This is the upper fuselage shell of a drone, between the equipment hatch and the tail boom. Sizes in mm: y aft from the nose tip, z up from the seam with the belly shell.

- Covers y 1500 to 2900, down to z 0. It is bonded to frames at y 1500, 1700, 2060, 2460 and 2900. Half width and height of their common outline are 165/250 at y 1800, 149/213 at 2200 and 122/167 at 2600. Their sides lean in slightly from the seam.
- Plywood strips inside the seam, which reach up to z 6, join it to the belly shell. They stop at the fuel cell's opening.
- Four wing legs, 15 across, pass through the top at x ±35, y 1760 and 1932.
- Right flank: a fuel cell with ducts, y 2215 to 2458 and up to z 104, must come out sideways; it can first shift 15 forward. Its door has M4 screws at y 2216, 2321 and 2426, z 121, in a rail that is bonded inside the shell.
- Right flank: filling cup, 67.8 across, at y 2122, z 48.
- Both flanks: air outlets, 63.8 long and 69.8 high, at y 2540, z 78.
- Twist from the tail: 60 N m.
- Ten a year, outdoors, with cheap tooling.

Ten large, thin, double-curved shells a year suit vacuum forming over one raised tool. The frames' sides lean in from the seam, so the shell draws off. I use ASA because it stands sunlight.

With the belly, and with the fuel cell's door screwed on, the shell makes a closed tube. At the rear end, about 0.04 m² in section, 60 N m gives 60,000 / (2 × 40,000 × 1.5) = 0.5 MPa, so strength isn't the issue. At the fuel cell's opening, about 0.077 m² in section, the door carries 60,000 / (2 × 77,000) = 0.4 N/mm, or about 100 N along its upper edge, which three M4 screws hold easily. Without the door the tube is open there, so the drone mustn't fly without it.

The 1.5 mm wall is there for stiffness between frames. The shell has about 0.79 m² of surface over 0.40 m² of plan, so forming roughly halves the sheet's thickness: it must start at 3 mm. The sides near the seam come out thinnest, and are to be measured on the first shell.

The openings are routed after forming, from above and from both sides. The wing bay is 124 x 214 mm and leaves at least 8 mm round the legs. The fuel cell's opening is 250 mm long, for 243 mm of unit and ducts, and runs up to z 110. Its corners have a 10 mm radius. The cup gets a 68 mm hole and the outlets 64 x 70 mm, close enough for bonding. Three 4.5 mm holes take the door's screws.

The part in FreeCAD (millimetres):

```python
"""Centre back."""

import math
import FreeCAD as App
import Part
from FreeCAD import Vector

LEFT, RIGHT = 1, -1
SIDES = (LEFT, RIGHT)
UPPER, LOWER = 1, -1
SEAM = 0.09  # half the bond line between two shells
HULL = [  # inside the shell: y, half width, height, depth
    (100, 39, 37, 40), (140, 50, 52, 50), (280, 83, 99, 79), (450, 115, 149, 99), (700, 145, 201, 119), (1000, 162, 239, 134),
    (1400, 169, 261, 144), (1800, 165, 250, 149), (2200, 149, 213, 147), (2600, 122, 167, 135), (3000, 94, 119, 113),
    (3400, 71, 84, 93), (3800, 55, 63, 75), (4300, 43, 49, 57), (4800, 32, 33, 41), (5230, 11, 11, 12)]
FULLNESS, DRAFT = 0.58, 0.05
CENTRE_WALL = 1.5
HATCH_Y = 420
CENTRE_Y = 1500
BOOM_Y = 2900
WING_BAY = (0, 1841, 124, 214, 12)  # x, y, width, length, corner radius
VENT = (2540, 78, 64, 70, 14)  # y, z, length, height, corner radius
FILL_PORT = (2122, 48, 68)
STACK_BAY = (2321, 26, 250, 168, 10)
STACK_LAP = (11, 22)
STACK_DOOR_SCREWS = [(STACK_BAY[0] + y, STACK_BAY[1] + end * (STACK_BAY[3] + STACK_LAP[1]) / 2) for end in (UPPER, LOWER) for y in (-105, 0, 105)]

hull_curve = Part.BSplineCurve()
hull_curve.interpolate(Points=[Vector(*row[1:]) for row in HULL], Parameters=[float(row[0]) for row in HULL])


def station(y, out=0.0):
    """Half width, height and depth at y, so far outside the shell's inner face."""
    here, ahead, behind = (hull_curve.value(y + step) for step in (0, -0.5, 0.5))
    return [size + out * math.hypot(1, b - a) for size, a, b in zip(here, ahead, behind)]


def quarter(wide, high):
    return [(wide, 0), (wide - math.copysign(DRAFT * FULLNESS * high, wide), FULLNESS * high), (FULLNESS * wide, high), (0, high)]


def quarters(y, out, half, sides=SIDES):
    wide, high, deep = station(y, out)
    curves = []
    for side in sides:
        curve = Part.BezierCurve()
        curve.setPoles([Vector(x, y, z) for x, z in quarter(side * wide, high if half == UPPER else -deep)])
        curves.append(curve)
    return curves


def stations(front, rear):
    count = max(6, round((rear - front) / (45 if front < HATCH_Y else 90)))
    return [front + (rear - front) * k / count for k in range(count + 1)]


def hull_shell(front, rear, half, wall):
    rings = []
    for y in stations(front + SEAM, rear - SEAM):
        outer_left, outer_right = [c.toShape() for c in quarters(y, wall, half)]
        inner_left, inner_right = [c.toShape() for c in quarters(y, 0, half)]
        rim_left, rim_right = [Part.makeLine(Vector(side * station(y)[0], y, 0), Vector(side * station(y, wall)[0], y, 0)) for side in SIDES]
        rings.append(Part.Wire([outer_left, outer_right, rim_right, inner_right, inner_left, rim_left]))
    return Part.makeLoft(rings, True, False, False, 8)


def on_flank(y, z, side):
    """A place on the side of the hull and the direction pointing outward."""
    def flank(y, z):
        arc = quarters(y, 0, UPPER if z > 0 else LOWER, (side,))[0]
        return min((arc.value(k / 2000) for k in range(2001)), key=lambda p: abs(p.z - z))
    along = flank(y + 5, z) - flank(y - 5, z)
    up = flank(y, z + 5) - flank(y, z - 5)
    normal = along.cross(up) * side
    normal.normalize()
    return flank(y, z), normal


def rounded_box(centre, size, r, axis):
    """A box with its four edges along the axis rounded."""
    box = Part.makeBox(size.x, size.y, size.z, centre - size * 0.5)
    edges = [e for e in box.Edges if abs(e.tangentAt(e.FirstParameter).dot(axis)) > 0.9]
    return box.makeFillet(r, edges)


def centre_back_holes():
    return [(place, 4.5) for place in door_screws(UPPER)]


def stack_bay():
    """The opening that the stack slides out through."""
    y, z, long, high, r = STACK_BAY
    return rounded_box(Vector(-120, y, z), Vector(120, long, high), r, Vector(1, 0, 0))


def pierce(shape, holes):
    for (here, normal), d in holes:
        shape = shape.cut(Part.makeCylinder(d / 2, 16, here - normal * 8, normal))
    return shape


def door_screws(half):
    return [on_flank(y, z, RIGHT) for y, z in STACK_DOOR_SCREWS if z * half > 0]


back = hull_shell(CENTRE_Y, BOOM_Y, UPPER, CENTRE_WALL)
back = back.cut(stack_bay())

x, y, width, length, r = WING_BAY
back = back.cut(rounded_box(Vector(x, y, 240), Vector(width, length, 100), r, Vector(0, 0, 1)))

y, z, length, height, r = VENT
back = back.cut(rounded_box(Vector(0, y, z), Vector(300, length, height), r, Vector(1, 0, 0)))

back = back.cut(Part.makeCylinder(FILL_PORT[2] / 2, 200, Vector(0, *FILL_PORT[:2]), Vector(RIGHT, 0, 0)))
back = pierce(back, centre_back_holes())

result = back
Part.show(result)
```
